This is the gloss front plate of a car's climate panel, between two numeral rings and round a block of keys. Origin: the panel's middle, with z from the housing's flange face.

Leave an even, narrow gap to these neighbours:
- rings of 56.4 mm diameter at (±89, 0)
- a trim strip, x ±83.5, lower edge y 33.3, corners of 3 mm radius
- the key block, 109.2 × 42.8 mm, centred, corners of 0.9 mm radius
- the housing's frame, x ±107.8, y -25.1 to 40.3, upper corners of 6.3 mm radius

Through the plate come a sensor of 5.6 mm diameter at (0, 28.7), which needs open air and sun, and four coloured arcs. The arcs lie at radius 29.84 to 32 round each ring's centre, 21.3° long, centred 11.8° either side of twelve o'clock. Their feet, which reach out to radius 32.8, end at z 4.15.

The housing offers rests at z 4.2 and a deck with its back at z -2.2. Through both run round 2.4 mm holes at (±20, 28), and slots 3.2 × 2.4 mm, long in x, at (±61.5, ±19) and (±103.5, 33). The front stays below z 7. It gets wiped and leaned on. Yearly need: 300,000.

A gloss face without paint calls for a polished mould, so I choose black PC, 2 mm thick, with its front at z 6.2. Bare PC scratches when it is wiped, so the front gets a clear, UV-cured hard coat. It is sprayed on from the front only, since the posts behind must stay bare to melt in staking.

Below the keys only a bar less than 3 mm high is left. A collar round the key opening, 1.4 mm thick and 3 mm deep, stiffens it and hides the view into the gap. The opening clears the keys by 0.5 mm all round. For that its corners have a radius of 1.4 mm, since 2 mm would leave only 0.25 mm there. The gap to rings and trim is 0.3 mm. The plate's two outer tips run out to a point at y 21.7, so the same gap follows them down between ring and frame. Cut off at y 24, they would leave a three-cornered hole there, about 4 mm wide and 3 mm high.

Eight 2 mm posts pass through the housing and are heat staked behind it, so no head shows. But their roots, 2.1 mm thick on a 2 mm wall, would leave sink marks in the gloss face. So each root has a groove round it in the plate's back, 0.6 mm wide and 0.6 mm deep. The largest ball that fits inside the plastic there is then 2.2 mm thick instead of 2.6 mm, close to the plate's own 2 mm. The two in round holes locate the plate to 0.15 mm either way. That is half the gap to the rings, so the staking fixture must centre the plate between its neighbours. The others can shift about 0.5 mm in their slots, which covers the scatter of shrinkage over 207 mm.

The arcs' windows leave a web of 1.2 mm beside each ring. Behind the plate's edges the arcs' wider feet are trapped. The sensor's 6 mm hole has a plain countersink, 7.6 mm across at the front and 0.8 mm deep, which opens it to air and sun. It ends at y 32.5, inside the plate's upper edge at y 33. A dish 10.6 mm across would reach y 34 and break out through that edge.

The part in CadQuery (millimetres):

```python
"""Fascia."""

from math import cos, radians, sin, tan
import cadquery as cq

DRAFT, FINE = 1, 0.5  # degrees: on the key opening, and on the posts
DECK = 2.2
FASCIA_X, FASCIA_TOP, FASCIA_LOW, FASCIA_Z, FASCIA_T, COLLAR, SEAM = 107.5, 40, -24.8, 4.2, 2, 3, 0.3
TRIM_X = 83.5
TRIM_LOW = 33.3
TRIM_ARM = 46.5
SENSOR = (0, 28.7)
SENSOR_R = 2.8
BEVEL_R = 3.8  # the sensor hole's countersink, at the front
ARC_R, ARC_W, ARC_SPAN, ARC_TURN = 29.8, 2.2, 21.5, 11.8
POST_D, HEAD_D, HEAD_H = 2, 4, 0.8  # heat stakes
GROOVE = 0.6  # width and depth, round each post's root
GAP = 0.5
CLUSTER_X = 54.6
CLUSTER_Y = 21.4
CLUSTER_R = 0.9  # the key block's corners
KNOB_X = 89
DIAL_R = 28.2


def lean(height, angle=FINE):
    return height * tan(radians(angle))


def polar(radius, angle, x=0):
    """A point at an angle from twelve o'clock, about a centre on the knobs' line."""
    return x + radius * sin(radians(angle)), radius * cos(radians(angle))


def both_sides(*points):
    return [(side * x, y) for x, y in points for side in (-1, 1)]


KNOBS = both_sides((KNOB_X, 0))
FASCIA_PINS, FASCIA_SLOTS = both_sides((20, 28)), both_sides((61.5, 19), (61.5, -19), (103.5, 33))


def level(z, y=0):
    return cq.Workplane("XY", origin=(0, y, z))


def rounded(width, height, radius):
    return cq.Sketch().rect(width, height).vertices().fillet(radius)


def spin(*profile):
    """Revolves a profile of (radius, height) points."""
    return cq.Workplane("XZ").polyline(profile).close().revolve(360, (0, 0), (0, 1))


def sector(x, inner, outer, span, turn):
    """Part of a ring about a knob, turned from twelve o'clock."""
    start, end = turn - span / 2, turn + span / 2
    return (
        level(FASCIA_Z)
        .moveTo(*polar(inner, start, x))
        .threePointArc(polar(inner, turn, x), polar(inner, end, x))
        .lineTo(*polar(outer, end, x))
        .threePointArc(polar(outer, turn, x), polar(outer, start, x))
        .close()
        .extrude(FASCIA_T)
    )


def stakes(points, root, staked):
    """Posts through the housing: with heads as staked, or as moulded and longer by the same volume."""
    profile = [(0, root), (POST_D / 2 + lean(root + DECK), root)]
    if staked:
        end = -DECK - HEAD_H
        profile += [(POST_D / 2, -DECK), (HEAD_D / 2, -DECK), (HEAD_D / 2, end), (0, end)]
    else:
        length = HEAD_H * (HEAD_D / POST_D) ** 2
        profile += [(POST_D / 2 - lean(length), -DECK - length), (0, -DECK - length)]
    post = spin(*profile).val()
    return cq.Workplane("XY").pushPoints(points).eachpoint(lambda loc: post.moved(loc))


staked = True

top = FASCIA_Z + FASCIA_T  # the gloss front, which gets a clear hard coat

trim = (
    level(FASCIA_Z, (TRIM_LOW + TRIM_ARM) / 2)
    .placeSketch(rounded(2 * (TRIM_X + SEAM), TRIM_ARM - TRIM_LOW + 2 * SEAM, 3 + SEAM))
    .extrude(FASCIA_T)
)
dials = level(FASCIA_Z).pushPoints(KNOBS).circle(DIAL_R + SEAM).extrude(FASCIA_T)
# open ends below the dials; above them the plate's tips run out to a point
ends = (
    level(FASCIA_Z)
    .pushPoints(both_sides((KNOB_X + DIAL_R, -DIAL_R)))
    .rect(2 * DIAL_R, 2 * DIAL_R)
    .extrude(FASCIA_T)
)
part = (
    level(FASCIA_Z, (FASCIA_TOP + FASCIA_LOW) / 2)
    .placeSketch(rounded(2 * FASCIA_X, FASCIA_TOP - FASCIA_LOW, 6))
    .extrude(FASCIA_T)
    .cut(trim)
    .cut(dials)
    .cut(ends)
    .faces(">Z")
    .edges()
    .fillet(0.4)
)

# collar round the keys
collar_x, collar_y = CLUSTER_X + GAP + 1.4, CLUSTER_Y + GAP + 1.4
collar = level(FASCIA_Z).placeSketch(rounded(2 * collar_x, 2 * collar_y, CLUSTER_R + GAP + 1.4)).extrude(-COLLAR)
window = (
    level(FASCIA_Z - COLLAR)
    .placeSketch(rounded(2 * (CLUSTER_X + GAP), 2 * (CLUSTER_Y + GAP), CLUSTER_R + GAP))
    .extrude(COLLAR + FASCIA_T, taper=-DRAFT)
)
part = (
    part.union(collar)
    .cut(window)
    .faces(">Z")
    .edges(cq.selectors.BoxSelector((-collar_x, -collar_y, top - 0.1), (collar_x, collar_y, top + 0.1)))
    .chamfer(1)
)

sensor_hole = spin(
    (0, FASCIA_Z),
    (SENSOR_R + 0.2, FASCIA_Z),
    (SENSOR_R + 0.2, top - 0.8),
    (BEVEL_R, top),
    (0, top),
)
part = part.cut(sensor_hole.translate((*SENSOR, 0)))

for x, _ in KNOBS:
    for angle in (-ARC_TURN, ARC_TURN):
        part = part.cut(sector(x, ARC_R - 0.1, ARC_R + ARC_W + 0.1, ARC_SPAN + 0.3, angle))

# the posts stand in grooves, which keep sink marks out of the gloss face
posts = FASCIA_PINS + FASCIA_SLOTS
groove_r = POST_D / 2 + lean(FASCIA_Z + DECK) + GROOVE
grooves = level(FASCIA_Z).pushPoints(posts).circle(groove_r).extrude(GROOVE)

result = part.cut(grooves).union(stakes(posts, FASCIA_Z + GROOVE, staked))
```
